The turret turns on a robot's base and carries its shoulder. Millimetres from the turning axis and the floor of the base; y forward, z up.

- Underneath, z 222: reducer case 262 across, spigot 212 × 10, twelve M10 on 236. Its 204 gear reaches z 271, in grease, round a 60 pipe with an 80 × 8 shaft seal.
- Motor 1: upright, 125 out at 196° from x, face z 295, pilot 110, four M8 on 145.
- Shoulder axis: along x at y 150, z 425. Reducer at x 115: 226 across, spigot 176 × 34, sixteen M10 on 204. Motor 2, same face pattern, at x 54.
- Stop pins, 28 across: one underneath, 160 out at 50°; two at x 115, 135 from the shoulder axis, 36.5° either side of straight down, each taking 39.6 kN at 22.5 from the face.
- Motor hood: on top of the wall, z 528, three M8 at x 68, y 122, 150 and 178; the middle one takes an eye bolt. Cable entry: on the table over the pipe, z 294, 80 along x and 124 along y, two M5 at y ±52.
- Boring tools stop at 100 diameter.
- 1,500 yearly.

Two reducers, two motors and three stops have to keep their places to one another, so I make the turret one casting: a round table with an upright wall. It is sand cast upright, with a core for each joint.

The stops decide the material. At 39.6 kN a pin seated 50 mm deep presses the mouth of its bore with about 190 MPa. Ductile iron yields at about 320 MPa and bends before it cracks. The lower stop's boss leaves about 14 mm of iron round the bore's mouth.

The wall is 61 mm thick, from motor face to reducer face, and both pilots meet inside it. A recess on the motor's side takes out the heavy place at its foot, where the casting would shrink. A buttress ties the wall to the table.

The 212, 176 and 110 mm pilots are too large for the boring tools, so an end mill cuts them, running round in circles. A good machining centre holds H7 that way, which is 35 to 46 µm at these sizes.

The model, in CadQuery:

```python
"""Turret."""

import math
import cadquery as cq

J2_Y, J2_Z = 150, 425  # shoulder, from J1 on the mounting face
SWING = 90
STOCK = 3  # on cast faces that are machined
DRAFT = 2
LEAD_IN = 0.6
PITCH = {3: 0.5, 4: 0.7, 5: 0.8, 6: 1, 8: 1.25, 10: 1.5, 12: 1.75, 16: 2, 20: 2.5}
TAP_DRILL = {3: 2.5, 4: 3.3, 5: 4.2, 6: 5, 8: 6.8, 10: 8.5, 12: 10.2, 16: 14, 20: 17.5}
CLEAR = {3: 3.4, 4: 4.5, 5: 5.5, 6: 6.6, 8: 9, 10: 11, 12: 13.5, 16: 18}
HEAD = {3: (5.5, 2.5), 4: (7, 3), 5: (8.5, 4), 6: (10, 5), 8: (13, 6), 10: (16, 8), 12: (18, 10), 16: (24, 14)}  # ISO 4762: head, key
PLUG_D, PLUG_PITCH, PLUG_L = 10, 1, 8  # taper plug DIN 906 of every grease outlet
PORT_POINT = 118  # the point of the long drills for the grease ports
DRILL_POINT = 140
SIDES = {"+Z": ((1, 0, 0), (0, 0, 1)), "-Z": ((1, 0, 0), (0, 0, -1)), "+X": ((0, 1, 0), (1, 0, 0)),
         "-X": ((0, 1, 0), (-1, 0, 0)), "+Y": ((1, 0, 0), (0, 1, 0))}


def facing(side, x=0, y=0, z=0):
    """The plane of a face that looks toward that side."""
    return cq.Plane(cq.Vector(x, y, z), cq.Vector(*SIDES[side][0]), cq.Vector(*SIDES[side][1]))


def polar(r, angle):
    return r * math.cos(math.radians(angle)), r * math.sin(math.radians(angle))


def circle_of(pcd, count, start=0):
    return [polar(pcd / 2, start + 360 * k / count) for k in range(count)]


CENTRE = [(0, 0)]


def pocket(face, size, depth=0, stock=0, kind="plain", points=CENTRE):
    """A milled face, recess or bore. size: a diameter, or (length, width, corner radius).

    stock: metal that stands over the face; kind: plain or fit (finished, with a lead-in).
    """
    top = stock + 0.01
    if isinstance(size, tuple):
        tool = cq.Workplane(origin=(0, 0, -depth)).placeSketch(slab(*size)).extrude(depth + top).val()
    elif kind == "fit":
        r = size / 2
        tool = spun([(0, top), (r + LEAD_IN + top, top), (r, -LEAD_IN), (r, -depth), (0, -depth)])
    else:
        tool = rod(size, -depth, top).val()
    return placed(tool, face, points)


def holes(face, points, d, depth, kind="plain", through=False, stock=0, passage=0):
    """Drilled holes; tapped ones have their thread's diameter and depth.

    kind: plain, tap or ream; passage: a port with the plug's fine thread is drilled on to this depth.
    """
    top = stock + 0.01
    drill = d - PLUG_PITCH if passage else {"tap": TAP_DRILL.get(d), "ream": d - 0.2}.get(kind, d)
    # depth of the drill's full diameter
    drilled = passage or (depth if through else depth + {"tap": 3 * PITCH.get(d, 0), "ream": 0.5}.get(kind, 0))
    r, core = d / 2, drill / 2
    point = 0 if through else core / math.tan(math.radians((PORT_POINT if passage else DRILL_POINT) / 2))
    section = [(0, top), (r, top), (r, -depth)]
    section += [(core, -depth), (core, -drilled)] if drilled > depth else []
    return placed(spun(section + [(0, -drilled - point)]), face, points)


def grease_port(face, passage, tapped=PLUG_L + 4, d=PLUG_D):
    """A port with the plug's fine thread."""
    return holes(face, CENTRE, d, tapped, "tap", stock=2, passage=passage)


def zero_hole(face):
    """Each axis has two, one on each link; a two-pin gauge enters both when the axis stands at zero."""
    return holes(face, CENTRE, 4, 6, "ream", stock=2)


def spun(points, at=facing("+Z")):
    """The solid of revolution of (radius, height) points about a plane's normal."""
    return cq.Workplane("XZ").polyline(points).close().revolve(360, (0, 0, 0), (0, 1, 0)).val().moved(cq.Location(at))


def shifted(face, u, v, w=0):
    return cq.Plane(face.toWorldCoords((u, v, w)), face.xDir, face.zDir)


def rod(d, z0, z1, at=facing("+Z")):
    return cq.Workplane(shifted(at, 0, 0, z0)).circle(d / 2).extrude(z1 - z0)


def slab(length, width, radius, at=facing("+Z")):
    """A rectangle with round corners, as a sketch."""
    return cq.Sketch().rect(length, width).vertices().fillet(radius).moved(cq.Location(at))


def loft(low, high):
    return cq.Workplane().placeSketch(low, high).loft(ruled=True)


def placed(tool, face, points):
    """The tool at each of the points on a face."""
    return cq.Workplane().newObject([tool.moved(cq.Location(shifted(face, *p))) for p in points])


class Motor:
    """AC servo motor; its flange lies on z = 0 and its shaft points to +z."""

    def __init__(self, flange, pcd, screw, pilot):
        self.flange, self.pcd, self.screw, self.pilot = flange, pcd, screw, pilot
        self.bolts = circle_of(pcd, 4, 45)
        self.swing = pcd + HEAD[screw][0] + 6  # diameter over the flange's clipped corners


MAIN_MOTOR = Motor(flange=130, pcd=145, screw=8, pilot=110)
PILOT_L = 7


class Cycloid:
    """Two-stage cycloidal reducer; its case seats on z = 0 and its output looks to +z."""

    def __init__(self, od, pcd, count, screw, spigot, sunk, length):
        self.od, self.screw, self.spigot, self.sunk, self.length = od, screw, spigot, sunk, length
        self.bolts = circle_of(pcd, count, 180 / count)


J1_RV = Cycloid(od=262, pcd=236, count=12, screw=10, spigot=212, sunk=10, length=76)
J2_RV = Cycloid(od=226, pcd=204, count=16, screw=10, spigot=176, sunk=34, length=49)
RV_PILOT = 4  # the carrier enters its link so far


class Stage:
    """A spur pair: the wheel is screwed to a reducer's input, the pinion keyed on a motor."""

    def __init__(self, module, wheel, pinion):
        self.centres = module * (wheel + pinion) / 2


J1_STAGE = Stage(module=2, wheel=100, pinion=25)


class Pipe:
    """Cable pipe, and the lip seal that runs on its hardened and ground far end."""

    def __init__(self, d, seal, seal_w):
        self.d, self.seal, self.seal_w = d, seal, seal_w


J1_PIPE = Pipe(d=60, seal=80, seal_w=8)
STOP_PIN = 28
STOP_SEAT = 50
STOP_SCREW_Z = -30
STOP_SCREW = 8
STOP_BOSS_R = 30
J1_STOP_R, J1_STOP_ANGLE = 160, 140  # the base's pin; with J1 at zero the turret's lies opposite


def stop_screw_face(seat, out):
    """Across the set screw of a pin, so far from the pin's axis along the seat's x."""
    return cq.Plane(seat.toWorldCoords((out, 0, STOP_SCREW_Z)), seat.zDir, seat.xDir)


def stop_bore(seat):
    return pocket(seat, STOP_PIN, STOP_SEAT, kind="fit")


def stop_thread(seat, out):
    return holes(stop_screw_face(seat, out), CENTRE, STOP_SCREW, out - STOP_PIN / 2 + 1, "tap", True)


DECK_Z = 150
TURRET_Z = DECK_Z - RV_PILOT + J1_RV.length
TABLE_R, TABLE_LOW, TABLE_Z, GEAR_ROOF = 166, 272, 296, 276
J1_MOTOR_ANGLE = 196
J1_MOTOR_AT = polar(J1_STAGE.centres, J1_MOTOR_ANGLE)
WALL_X, WALL_R = (54, 115), J2_RV.od / 2
LUG_Y, LUG_D = -157, 48
TURRET_STOP = facing("-Z", *polar(J1_STOP_R, J1_STOP_ANGLE - 180 + SWING), TURRET_Z)
SHELF, SHELF_AT, BUTTRESS_TOP = (104, 250, 20), (84, 154), facing("+Z", 104, -18, 372)
HOOD_SEAT = facing("+Z", 68, J2_Y, J2_Z + WALL_R - 10)
HOOD_BOLTS = [(0, 28), (0, -28)]
BUFFER_D = 30
BUFFER_PIN = 28
BUFFER_SEAT = 50
BUFFER_R = 135
BUFFER_FLOOR = 8  # iron under a seat
BUFFER_BOSS_L = BUFFER_SEAT + BUFFER_FLOOR
RECESS_BOSS_D = 57  # round the far ends of the turret's seats, whose mouths lie in its solid wall
J2_RANGE = (-100, 160)
BUFFERS = [polar(BUFFER_R, 90 + way * ((J2_RANGE[1] - J2_RANGE[0]) / 2 + 13.5)) for way in (1, -1)]  # met just past the range
J1_SEAT = facing("-Z", z=TURRET_Z)
TABLE = facing("+Z", z=TABLE_Z)
SPOT_FACE = shifted(TABLE, 0, 0, -2)
J1_MOTOR_FACE = facing("+Z", *J1_MOTOR_AT, TABLE_Z - 1)
J2_SEAT = facing("+X", WALL_X[1], J2_Y, J2_Z)
J2_MOTOR_FACE = facing("-X", WALL_X[0], J2_Y, J2_Z)
ENTRY = (124, 80, 30)
ENTRY_BOLTS = [(0, 52), (0, -52)]
J1_OUTLET = shifted(SPOT_FACE, -16, -90)  # in the roof of the gear room, so that the air leaves first
J2_GREASE = [(0, 76)]  # inlet, under the axis
LEVEL_SLANT = 20  # the level plug's hole passes behind the reducer's spigot
J2_LEVEL = cq.Plane(cq.Vector(87, J2_Y - 98.5, J2_Z + 45), cq.Vector(0, 0, 1), cq.Vector(*polar(1, LEVEL_SLANT - 90), 0))  # vent and level plug, at three quarters of the gear room's height
LEVEL_SEAT = pocket(J2_LEVEL, 16, stock=13)  # its hole enters the wall at a slant, so it starts on a spot face
BUFFER_BACK, BUFFER_BOLTS = facing("-X", WALL_X[1] - BUFFER_BOSS_L, J2_Y, J2_Z), [(u, -v) for u, v in BUFFERS]
TURRET_HOLES = [
    zero_hole(facing("+Y", 0, TABLE_R - 0.5, TABLE_LOW + 12)),
    zero_hole(facing("+Y", WALL_X[0] + 18, J2_Y + WALL_R, J2_Z)),
    grease_port(J1_OUTLET, J1_OUTLET.origin.z - GEAR_ROOF + STOCK + 2),
    grease_port(J2_LEVEL, 35),
    holes(BUFFER_BACK, BUFFER_BOLTS, CLEAR[6], BUFFER_FLOOR, through=True),  # buffer screws
    stop_thread(TURRET_STOP, STOP_BOSS_R),
]


def buffer_bores(face, points):
    return pocket(face, BUFFER_PIN, BUFFER_SEAT, kind="fit", points=points)


TURRET_CUTS = [
    pocket(J1_SEAT, 420, stock=STOCK),  # J1 seat
    pocket(J1_SEAT, J1_RV.spigot, J1_RV.sunk + 2, kind="fit"),  # J1 pilot
    pocket(shifted(J1_SEAT, 0, 0, -J1_RV.sunk - 2), J1_RV.spigot - 3, GEAR_ROOF - STOCK - TURRET_Z - J1_RV.sunk - 2),  # gear room
    pocket(facing("-Z", z=GEAR_ROOF), J1_PIPE.seal + 16, stock=STOCK),  # seal face
    pocket(facing("-Z", z=GEAR_ROOF), J1_PIPE.seal, J1_PIPE.seal_w, kind="fit"),  # seal seat
    pocket(facing("-Z", SHELF_AT[0], SHELF_AT[1] + SHELF[1] / 2 + 14, TABLE_LOW - 8), (110, 32, 10), 36),  # place of the gate
    holes(J1_SEAT, J1_RV.bolts, J1_RV.screw, 15.5, "tap"),  # J1 case screws
    pocket(J1_MOTOR_FACE, (MAIN_MOTOR.flange + 4, MAIN_MOTOR.flange + 4, 14), stock=STOCK + 1),  # J1 motor face
    pocket(J1_MOTOR_FACE, MAIN_MOTOR.pilot, PILOT_L + 1, kind="fit"),  # J1 motor pilot
    pocket(shifted(J1_MOTOR_FACE, 0, 0, -PILOT_L - 1), 60, 40),  # pinion room
    holes(J1_MOTOR_FACE, MAIN_MOTOR.bolts, MAIN_MOTOR.screw, 13, "tap"),  # J1 motor screws
    stop_bore(TURRET_STOP),
    pocket(SPOT_FACE, (ENTRY[1] + 4, ENTRY[0] + 4, ENTRY[2]), stock=2),  # seat of the cable entry
    holes(SPOT_FACE, ENTRY_BOLTS, 5, 10, "tap"),  # entry screws
    pocket(J1_OUTLET, 20, stock=2),  # seat of the J1 outlet
    pocket(HOOD_SEAT, (120, 140, 12), stock=12, points=[(-44, 0)]),  # hood seat
    holes(HOOD_SEAT, HOOD_BOLTS + CENTRE, 8, 15, "tap"),  # hood screws
    pocket(J2_SEAT, J2_RV.od + 4, stock=9),  # J2 seat
    pocket(J2_SEAT, J2_RV.spigot, J2_RV.sunk + 2, kind="fit"),  # J2 pilot
    pocket(J2_SEAT, BUFFER_D + 12, stock=14, points=BUFFERS),  # buffer seats
    holes(J2_SEAT, J2_RV.bolts, J2_RV.screw, 19, "tap"),  # J2 case screws
    buffer_bores(J2_SEAT, BUFFERS),
    pocket(J2_MOTOR_FACE, MAIN_MOTOR.swing + 4, stock=9),  # J2 motor face
    pocket(J2_MOTOR_FACE, MAIN_MOTOR.pilot, WALL_X[1] - WALL_X[0] - J2_RV.sunk - 2, kind="fit"),  # J2 motor pilot
    holes(J2_MOTOR_FACE, MAIN_MOTOR.bolts, MAIN_MOTOR.screw, 13, "tap"),  # J2 motor screws
    holes(J2_MOTOR_FACE, J2_GREASE, 6, WALL_X[1] - WALL_X[0] - J2_RV.sunk - 2, "tap", True),  # grease inlet
    LEVEL_SEAT,
]


def turret_outside():
    front, rear = polar(WALL_R, 3), polar(WALL_R, 152)
    low, high, reach = WALL_X[0] - 9, WALL_X[1] + 9, 500
    lean = reach * math.tan(math.radians(1.3))
    drafted = (
        cq.Workplane("XZ")
        .polyline([(low, TABLE_LOW), (high, TABLE_LOW), (high - lean, TABLE_LOW + reach), (low + lean, TABLE_LOW + reach)])
        .close()
        .extrude(reach, both=True)
    )
    wall = (
        cq.Workplane("YZ", origin=(WALL_X[0] - 10, 0, 0))
        .moveTo(J2_Y + front[0], J2_Z + front[1])
        .threePointArc((J2_Y, J2_Z + WALL_R), (J2_Y + rear[0], J2_Z + rear[1]))
        .lineTo(J2_Y - 207, TABLE_LOW + 4)
        .lineTo(J2_Y + WALL_R + 8, TABLE_LOW + 4)
        .close()
        .extrude(WALL_X[1] - WALL_X[0] + 22)
        .intersect(drafted)
        .faces("<X").edges("not <Z").fillet(14)
        .union(loft(slab(84, 100, 36, facing("+Z", 108, -28, TABLE_Z - 12)), slab(44, 34, 14, BUTTRESS_TOP)))
    )
    table = facing("+Z", z=TABLE_LOW)
    # the seam on the table, round the wall and round its buttress
    seam = (cq.selectors.BoxSelector((40, -85, TABLE_Z - 1), (130, 273, TABLE_Z + 1), boundingbox=True)
            + cq.selectors.BoxSelector((60, -85, TABLE_Z - 1), (155, 26, TABLE_Z + 1), boundingbox=True))
    return (
        cq.Workplane(obj=spun([(0, TURRET_Z - STOCK), (J1_RV.od / 2 + 2, TURRET_Z - STOCK), (J1_RV.od / 2 + 5, TURRET_Z + 10), (TABLE_R - 6, TABLE_LOW - 12),
                               (TABLE_R - 1, TABLE_LOW - 8), (TABLE_R, TABLE_LOW), (TABLE_R - 1, TABLE_Z - 2), (TABLE_R - 3, TABLE_Z), (0, TABLE_Z)]))
        .union(cq.Workplane().placeSketch(slab(*SHELF, shifted(table, *SHELF_AT))).extrude(TABLE_Z - TABLE_LOW, taper=DRAFT))  # shelf under the shoulder
        .union(wall)
        .edges(seam).fillet(4)
        .union(loft(slab(100, 244, 20, shifted(table, *SHELF_AT)), slab(60, 70, 20, facing("+Z", 66, 68, TURRET_Z + 4))))
        .union(cq.Workplane().placeSketch(slab(144, 146, 18, shifted(table, *J1_MOTOR_AT))).extrude(TABLE_Z + 2 - TABLE_LOW, taper=DRAFT))  # motor pad
        .union(loft(slab(140, 142, 22, shifted(table, *J1_MOTOR_AT)), slab(84, 84, 36, facing("+Z", *J1_MOTOR_AT, TURRET_Z + 10))))
        .union(spun([(0, TURRET_Z - STOCK), (LUG_D / 2 - 3, TURRET_Z - STOCK), (LUG_D / 2, TURRET_Z + 4), (LUG_D / 2 + 2, TABLE_LOW),
                     (LUG_D / 2 + 1, TABLE_Z - 6), (0, TABLE_Z - 6)], facing("+Z", 0, LUG_Y)))  # rear lug
        .union(spun([(0, TURRET_Z - STOCK), (STOP_BOSS_R - 2, TURRET_Z - STOCK), (STOP_BOSS_R, TABLE_LOW), (0, TABLE_LOW)],
                    facing("+Z", TURRET_STOP.origin.x, TURRET_STOP.origin.y)))  # boss of the stop pin
    )


def wall_recess():
    """Takes the heavy place out of the wall's foot, on the motors' side."""
    corners = [(-20, TABLE_Z + 8), (J2_Y + 96, TABLE_Z + 8), (J2_Y + 94, J2_Z - 20), (34, J2_Z - 20)]
    window = (
        cq.Sketch()
        .face(cq.Wire.makePolygon([cq.Vector(*p) for p in corners], close=True))
        .push([(J2_Y, J2_Z)])
        .circle(J2_RV.spigot / 2 + 12, mode="s")
        .reset()
        .vertices()
        .fillet(8)
    )
    recess = cq.Workplane("YZ", origin=(WALL_X[0] - 14, 0, 0)).placeSketch(window).extrude(42).faces(">X").edges().fillet(5)
    for p in BUFFERS:
        recess = recess.cut(rod(RECESS_BOSS_D, -BUFFER_BOSS_L, 0, shifted(J2_SEAT, *p)))
    return recess


def turret_room():
    return (
        cq.Workplane(obj=spun([(0, TURRET_Z - STOCK), (J1_RV.spigot / 2 - 3, TURRET_Z - STOCK), (J1_RV.spigot / 2 - 4, GEAR_ROOF - STOCK),
                               (J1_PIPE.d / 2 + 2, GEAR_ROOF - STOCK), (J1_PIPE.d / 2 + 2, TABLE_Z + 1), (0, TABLE_Z + 1)]))
        .union(rod(J2_RV.spigot - 6, -J2_RV.sunk + 1, 14, J2_SEAT))
        .union(rod(MAIN_MOTOR.pilot - 6, -40, 10, J2_MOTOR_FACE))
        .union(wall_recess())
    )


turret = turret_outside().cut(turret_room())
for tool in TURRET_CUTS + TURRET_HOLES:
    turret = turret.cut(tool)

result = turret
```
